Two hand openings in the front wall of an oil-filled transformer tank give access to the bushings' inner joints. Each needs a firm seat on the wall for its removable lid.

- Wall: 6 mm steel, with an opening of 457 × 254 mm and 20 mm corner radii. Its centre is the datum.
- Lid: 6 mm plate on a 4 mm frame, held by sixteen M10 × 20 screws on a 517 × 314 mm rectangle, with five equal spaces along and three across.
- Gasket: nitrile, covering a band from 3 to 17 mm outside the opening's edge.
- Inside: gas at up to 75 kPa, plus up to 1.33 m of oil above the lower opening's centre.
- No oil may escape past the seat or through a screw hole.
- Other fittings leave ±300 mm across and ±185 mm in height.
- 400 a year.

The wall alone can't take the lid's screws: 6 mm is little thread for M10, and a hole through it would leak. I weld on a frame 12 mm thick. The screws pass 10 mm of lid and stop frame, so 10 mm of each is left for the thread, one full diameter, and its end stays 2 mm short of the wall.

The sixteen threads run right through the frame, which makes them easy to tap. The wall closes them behind, and oil-tight welds round the inner and outer edges seal the joint.

The frame's opening matches the wall's 457 × 254 mm, so the gasket's whole band has a seat and the arm meets no step. Outside it measures 547 × 344 mm, 15 mm beyond the screw lines. Screws about 104 mm apart press the lid down evenly.

The plate is mild steel, plasma cut, then drilled and tapped in a jig.

The part in build123d (millimetres):

```python
"""Access flange."""

from build123d import *

M10 = 10
HANDHOLE = (635, 356)
HANDHOLE_LAND = 45
ACCESS = (457, 254)
HANDHOLE_R = 20
HANDHOLE_FLANGE_T = 12
LID_BAYS = {HANDHOLE: (6, 4), ACCESS: (5, 3)}
LID_BOLT_LINE = 30


def handhole_bolts(opening):
    w, d = (size + 2 * LID_BOLT_LINE for size in opening)
    nx, ny = LID_BAYS[opening]
    return [(w * (i / nx - 0.5), d * (j / ny - 0.5)) for i in range(nx + 1) for j in range(ny + 1) if i in (0, nx) or j in (0, ny)]


opening = ACCESS
t = HANDHOLE_FLANGE_T
hole = M10
inside = 0

with BuildPart() as p:
    with BuildSketch():
        RectangleRounded(*(size + 2 * HANDHOLE_LAND for size in opening), HANDHOLE_R)
        if inside is not None:
            RectangleRounded(*(size + 2 * inside for size in opening), HANDHOLE_R + inside, mode=Mode.SUBTRACT)
        with Locations(*handhole_bolts(opening)):
            Circle(hole / 2, mode=Mode.SUBTRACT)
    extrude(amount=t)

result = p.part
```
